A quick clamp grips a sliding oval tube, 34 x 14 mm, on a wearable frame; this is its moving half. Datum: the tube's centre, x away from the wearer, y across the tube's width. The jaw swings on a 2.5 mm pin at x -1, y 22, between two ears of the fixed collar that stand 6.4 mm apart. A 3 mm thick link pulls it by another 2.5 mm pin at x -14.7, y -18.5, with 340 N when shut and 660 N as the lever passes dead centre; the pull points along x 0.85, y -0.52. It has to press on a steel shoe, 27 mm across the tube and 11 mm along it, whose back lies at x -9.55. The shoe is bonded to a plastic liner in which the tube slides; the liner's outside stands 1.05 mm off the tube. Along the tube, the collar's closed skirt begins 7 mm from the jaw's middle, on one side. Wear and tolerance must be adjustable there with a hex key. Sweat and rain reach it. Yearly need: 60,000.

The pull has an arm of 42 mm about the hinge and the shoe one of 22 mm, so 340 N becomes about 650 N on the tube. Two M4 set screws, 10 mm either side of the middle, pass that to the shoe and do the adjusting.

The weakest section is at the lower screw: 13 mm wide less the 4 mm hole, 2.8 mm thick. About 3 N m of bending there gives 250 MPa, and nearly 500 MPa at dead centre. That calls for hardened 420 stainless, which also lets the jaw act as a spring. Salt sweat pits bare 420, so the jaw is painted after hardening. The curved shape with lugs, at this volume, suits metal injection moulding.

A 6 mm tongue fits between the collar's ears. A 4.4 mm slot in the lower lug admits the link and leaves a way to the lower screw. The link's pin is held in a 2.5 mm hole; the hinge hole is 2.6 mm, so that the jaw turns.

CAD program (build123d, mm):

```python
"""Clamp jaw."""

from functools import cache
from math import acos, asin, cos, degrees, pi, sin, tan
from build123d import *

HIP_Z = 386
FRAME_TILT, FRAME_OFFSET, FRAME_DEPTH = 42, 7.5, 198  # slope; its plane above the hip axis; hip axis to the middle of the back
BACK_R = 400
OVAL_T, OVAL_W, OVAL_CROWN, OVAL_R = 14, 34, 60, 4.5
LINER_T = 1.2
TUBE_WALL = 1.8
TUBE_END = 108
SLIDE_PLAY = 0.15
COLLAR_W, COLLAR_T, JAW_W, JAW_T, CLAMP_PIN_D = 16, 2.6, 13, 2.8, 2.5
HOOK_PIN = (1.5, -23.6)
LEVER_PIN = (15, -23)
CLAMP_ROOT_W = 10.6
JAW_PIN, JAW_KNUCKLE_R, JAW_TONGUE, JAW_GAP = (-1, 22), 3, 6, 1.85  # the pin in the tube's section; the jaw leaves room for the shoe
CLAMP_S, CLAMP_PLAY = TUBE_END + COLLAR_W / 2 - 0.15, 0.4
SKIRT_L, SKIRT_T, SKIRT_PLAY, SKIRT_X = 6, 0.9, 0.2, -0.15  # over the centre tube's end, and as far off centre as that is bent
SHOE, ADJUSTER, ADJUSTER_Y = (27, 11, 1.5), (4, 4), 10  # two set screws in the jaw press a steel shoe on the inner liner
BARB = (7, 2.4, 0.7)  # width, length and height of the outer liner's catch


def station(s):
    """On the back's arc, in the frame's plane: x outward, y along the tube."""
    return Pos(FRAME_DEPTH - BACK_R, 0) * Rot(0, 0, degrees(s / BACK_R)) * Pos(BACK_R, 0)


def sloped(x, y):
    """A level point of the clamp, in the tube's section."""
    return tuple(Vector(x, y).rotate(Axis.Z, -FRAME_TILT))[:2]


SLOPE = Pos(0, 0, HIP_Z) * Rot(0, -FRAME_TILT, 0)
FRAME = SLOPE * Pos(0, 0, FRAME_OFFSET)
CLAMPS = [FRAME * station(side * CLAMP_S) * Rot(90, 0, 0) for side in (-1, 1)]


def corner_arcs(corners, closed=True):
    """For each corner (x, y, radius) of a polygon: where its arc starts, its middle and where it ends."""
    spots, arcs = [Vector(*c[:2]) for c in corners], []
    for k, (c, p) in enumerate(zip(corners, spots)):
        if len(c) < 3 or not c[2] or not closed and k in (0, len(corners) - 1):
            arcs.append((p, p, p))
            continue
        back, on = (spots[k - 1] - p).normalized(), (spots[(k + 1) % len(spots)] - p).normalized()
        half = acos(back.dot(on)) / 2
        arcs.append((p + back * (c[2] / tan(half)), p + (back + on).normalized() * (c[2] / sin(half) - c[2]), p + on * (c[2] / tan(half))))
    return arcs


def outline_edges(corners, closed=True):
    arcs, edges = corner_arcs(corners, closed), []
    for k, (start, middle, end) in enumerate(arcs):
        if (end - start).length > 1e-6:
            edges.append(Edge.make_three_point_arc(start, middle, end))
        if (closed or k < len(arcs) - 1) and (arcs[(k + 1) % len(arcs)][0] - end).length > 1e-6:
            edges.append(Edge.make_line(end, arcs[(k + 1) % len(arcs)][0]))
    return edges


def outline(corners, plane=Plane.XY):
    """A polygon with rounded corners, facing the way its plane faces."""
    face = Face(Wire(outline_edges(corners)))
    return plane * (face if face.normal_at().Z > 0 else -face)


def oblong(x0, x1, y0, y1, r=0, plane=Plane.XY):
    return outline([(x0, y0, r), (x1, y0, r), (x1, y1, r), (x0, y1, r)], plane)


def oval(grow=0, plane=Plane.XY, low=0, high=0, rise=0):
    """The tube's section, flat toward the wearer and crowned outside; low, high and rise flare it."""
    r, half, mid = OVAL_R + grow, (OVAL_W + low + high) / 2 - OVAL_R, (high - low) / 2
    lean = asin(half / (OVAL_CROWN - OVAL_R))
    inner, outer = OVAL_R - OVAL_T / 2, OVAL_T / 2 + rise - OVAL_CROWN + (OVAL_CROWN - OVAL_R) * cos(lean)
    at = lambda x, side, angle: Vector(x + r * cos(angle), mid + side * (half + r * sin(angle)))
    edges = [Edge.make_three_point_arc(at(outer, -1, lean), (OVAL_T / 2 + rise + grow, mid), at(outer, 1, lean)),
             Edge.make_three_point_arc(*(at(outer, 1, a) for a in (lean, 1, pi / 2))), Edge.make_line(at(outer, 1, pi / 2), at(inner, 1, pi / 2)),
             Edge.make_three_point_arc(*(at(inner, 1, a) for a in (pi / 2, 2, pi))), Edge.make_line(at(inner, 1, pi), at(inner, -1, pi)),
             Edge.make_three_point_arc(*(at(inner, -1, a) for a in (pi, 2, pi / 2))), Edge.make_line(at(inner, -1, pi / 2), at(outer, -1, pi / 2)),
             Edge.make_three_point_arc(*(at(outer, -1, a) for a in (pi / 2, 1, lean)))]
    return plane * Face(Wire(edges))


def across_tube(s):
    return Plane(station(s) * Rot(90, 0, 0))


def drafted(face, up, down, taper=1, top_taper=None):
    """A body that narrows both ways from the parting face."""
    with BuildPart() as body:
        extrude(face, amount=up, taper=top_taper or taper)
        extrude(-face, amount=down, taper=taper)
    return body.part


LINER_BACK = LINER_T - SLIDE_PLAY
BARB_S = CLAMP_S - COLLAR_W / 2 + BARB[1] + 0.3  # its square face
LEVEL = Plane(Rot(0, 0, -FRAME_TILT))
COLLAR_LUGS = [[(-6, -5), (-1.5, -27.5, 2), (7, -27.5, 1), (7, -12)], [(10, -12), (10, -27.5, 1), (19.5, -27.5, 3), (19.5, -16, 6), (15, -5)]]
COLLAR_PARTING, SKIRT_BORE = 1 - COLLAR_W / 2, LINER_T + TUBE_WALL + SKIRT_PLAY
ADJUSTERS = [Pos(-OVAL_T / 2 - LINER_BACK - SHOE[2] - ADJUSTER[1], side * ADJUSTER_Y) * Rot(0, -90, 0) for side in (-1, 1)]


def collar_ring(side):
    return oval(LINER_BACK + COLLAR_T) if side > 0 else Pos(-JAW_GAP, 0) * oval(LINER_T + JAW_T)


def collar_blank(face, side):
    """A section, drawn out to the width of the collar or of the jaw."""
    if side < 0:
        return drafted(face, JAW_W / 2, JAW_W / 2, 0.6)
    return drafted(Pos(0, 0, COLLAR_PARTING) * face, COLLAR_W / 2 - COLLAR_PARTING, COLLAR_W / 2 + COLLAR_PARTING, 0.6)


def collar_slots(side, reach=26):
    """The room between the lugs for the lever's root, or for the link and the lower adjusting screw."""
    below = Plane(Rot(0, 0, -FRAME_TILT) * Pos(0, -9) * Rot(90, 0, 0))
    x0, x1, w = (8.5, 24, CLAMP_ROOT_W + CLAMP_PLAY) if side > 0 else (-10, 8.5, ADJUSTER[0] + CLAMP_PLAY)
    with BuildPart() as slots:
        extrude(oblong(x0, x1, -w / 2, w / 2, plane=below), amount=reach, taper=-0.6)
        add(collar_blank(collar_ring(side), side), mode=Mode.SUBTRACT)
    return slots.part


def tongue_slot(reach=12):
    """The room between the collar's ears for the jaw's tongue."""
    r, half = JAW_KNUCKLE_R + 0.3, (JAW_TONGUE + CLAMP_PLAY) / 2
    with BuildPart() as slot:
        extrude(oblong(-2 * r, r, -half, half, plane=Plane(Pos(JAW_PIN) * Rot(0, 0, -FRAME_TILT) * Pos(0, -r) * Rot(-90, 0, 0))), amount=reach, taper=-0.6)
    return slot.part


def collar_bore():
    """What the core forms: the skirt's bore, the half of the liner's seat that faces it, and the notch for the liner's barb."""
    shoulder, skirt = -COLLAR_W / 2, lambda grow, z: Pos(SKIRT_X, 0, z) * oval(SKIRT_BORE + grow)
    tube_end = Plane(CLAMPS[0].inverse() * FRAME * across_tube(-TUBE_END).location)
    with BuildPart() as bore:
        loft([skirt(0, COLLAR_PARTING), skirt(0.08, shoulder - SKIRT_L)])
        extrude(oblong(-5.5, 15, -25, 25, plane=tube_end), amount=2, mode=Mode.SUBTRACT)  # leaves the shoulder, on the collar's side only
        loft([oval(LINER_BACK), Pos(0, 0, shoulder - 0.5) * oval(LINER_BACK + 0.085)])
        extrude(oblong(0, OVAL_T / 2 + LINER_BACK + BARB[2] + 0.3, -BARB[0] / 2 - 0.5, BARB[0] / 2 + 0.5, plane=Plane.XY.offset(shoulder - 0.5)), amount=BARB_S - CLAMP_S - shoulder + 0.65, taper=1)
    return bore.part


def collar_side(side):
    """What lies on the collar's or the jaw's side of hinge and slit."""
    x, slit = JAW_PIN[0] + side * 0.5, (COLLAR_LUGS[1][0][0] if side > 0 else COLLAR_LUGS[0][-1][0]) + side * 0.05
    return outline([(x, 40), (x, -5), sloped(slit, -10), sloped(slit, -50), (side * 60, -45), (side * 60, 40)])


@cache
def collar_moulding(side):
    """The left collar (1), whose skirt is bonded over the centre tube and which carries the lever, or the jaw (-1) that is hinged to it."""
    (x, y), r = JAW_PIN, JAW_KNUCKLE_R
    with BuildSketch() as ring:
        add(collar_ring(side))
        add(collar_side(side), mode=Mode.INTERSECT)
    with BuildSketch() as ear:
        with Locations(JAW_PIN):
            Circle(r)
            add(outline([(side * 0.8 * r, 0.55 * r), (6.5 if side > 0 else -9, -4.5), (side * 2, -4.5), (0, -0.8 * r)]))
    with BuildPart() as collar:
        add([collar_blank(face, side) for face in (ring.face(), outline(COLLAR_LUGS[side > 0], LEVEL))])
        if side > 0:
            add(collar_blank(ear.face(), side))
            loft([Pos(SKIRT_X, 0, z) * oval(SKIRT_BORE + SKIRT_T - draft) for z, draft in ((COLLAR_PARTING, 0), (-COLLAR_W / 2 - SKIRT_L, 0.08))])
            loft([oval(LINER_BACK), Pos(0, 0, COLLAR_W / 2) * oval(LINER_BACK + 0.08)], mode=Mode.SUBTRACT)
            add([collar_bore(), collar_slots(side), tongue_slot()], mode=Mode.SUBTRACT)
        else:
            for end in (-1, 1):  # room for the collar's ears
                extrude(oblong(x - r - 0.3, x + r, y - 8, y + 8), amount=JAW_W / 2, dir=(0, 0, end), taper=-1, mode=Mode.SUBTRACT)
            add(drafted(ear.face(), JAW_TONGUE / 2, JAW_TONGUE / 2))
            for end in (-1, 1):
                loft([Pos(-JAW_GAP, 0, z) * oval(LINER_T + draft) + Pos(0, 0, z) * oblong(-5, 5, -OVAL_W / 2 - LINER_T - draft, OVAL_W / 2 + LINER_T + draft) for z, draft in ((0, 0), (end * JAW_W / 2, 0.07))], mode=Mode.SUBTRACT)
            add(collar_slots(side), mode=Mode.SUBTRACT)
    return collar.part


COLLAR_HOLES = {1: [(sloped(*LEVER_PIN), CLAMP_PIN_D), (JAW_PIN, CLAMP_PIN_D)], -1: [(sloped(*HOOK_PIN), CLAMP_PIN_D), (JAW_PIN, CLAMP_PIN_D + 0.1)]}  # for spring pins


@cache
def collar_half(side):
    with BuildPart() as half:
        add(collar_moulding(side))
        for at, d in COLLAR_HOLES[side]:
            with Locations(at):
                Cylinder(d / 2, 2 * COLLAR_W, mode=Mode.SUBTRACT)
        if side < 0:
            with Locations(*ADJUSTERS):
                Cylinder(ADJUSTER[0] / 2, 3 * ADJUSTER[1], mode=Mode.SUBTRACT)
    return half.part


result = collar_half(-1)
```
